- Job: two of these lie side by side across a scribing tool. A flat steel blade, 5.0 mm thick and 13 mm wide, slides between them and is steered by them.
- Datum: the blade's mid-plane. The rod axes lie 5.78 mm to each side of it.
- Ends: 6 mm seats, 10 mm deep, in two uprights 180 mm apart. The rear rod sits in blind holes, with a 5.5 x 1 mm O-ring at each upright's face. The front rod drops into open notches and is lifted out by hand at each cutter change.
- Gap for the blade: 5.0 to 5.1 mm, after any coating.
- Load: 20 N sideways from the blade, anywhere along the middle 135 mm.
- Sliding contact, no oil; glass chips; 10 to 40 °C.
- 600 a year.

Stiffness and a close gap decide this rod. It is turned between centres from 42CrMo4 and ground, then its body gets a black PTFE coat so that the blade slides dry.

The body is 6.5 mm across, which leaves 2 x 5.78 - 6.5 = 5.06 mm between the rods. About 15 µm of coat on each brings that to 5.03 mm.

At 20 N in mid-span it bows 20 x 180³ / (48 x 205,000 x 87.6) = 0.14 mm. A plain rod at the end diameter of 5.95 mm would bow 0.19 mm. The stress is only about 33 MPa, so bow and not strength is the limit.

The ends are 5.95 mm, a free fit in the 6 mm seats. The body is 170 mm long and stops 5 mm short of each upright, which leaves room for the O-rings. The overall length of 199.5 mm gives 0.5 mm of end play, so the front rod drops in easily.

The part in build123d (millimetres):

```python
"""Guide rod, drawn upright along z. Origin: the centre of one end; the blade's mid-plane lies 5.78 mm from the rod's axis."""

from build123d import *

BREAK = 0.3  # broken edges
BAR_D = 6.5
BAR_BODY_L = 170
BAR_L = 199.5
BAR_END_D = 5.95
UP = (Align.CENTER, Align.CENTER, Align.MIN)


def end_edges(part, axis=Axis.Z):
    groups = part.edges().group_by(axis)
    return groups[0] + groups[-1]


def make_rod(d, length, edge):
    with BuildPart() as rod:
        Cylinder(d / 2, length, align=UP)
        chamfer(end_edges(rod), edge)
    return rod.part


ends = make_rod(BAR_END_D, BAR_L, BREAK)
with BuildPart() as rod:
    add(ends)
    with Locations((0, 0, BAR_L / 2)):
        Cylinder(BAR_D / 2, BAR_BODY_L)

result = rod.part
```
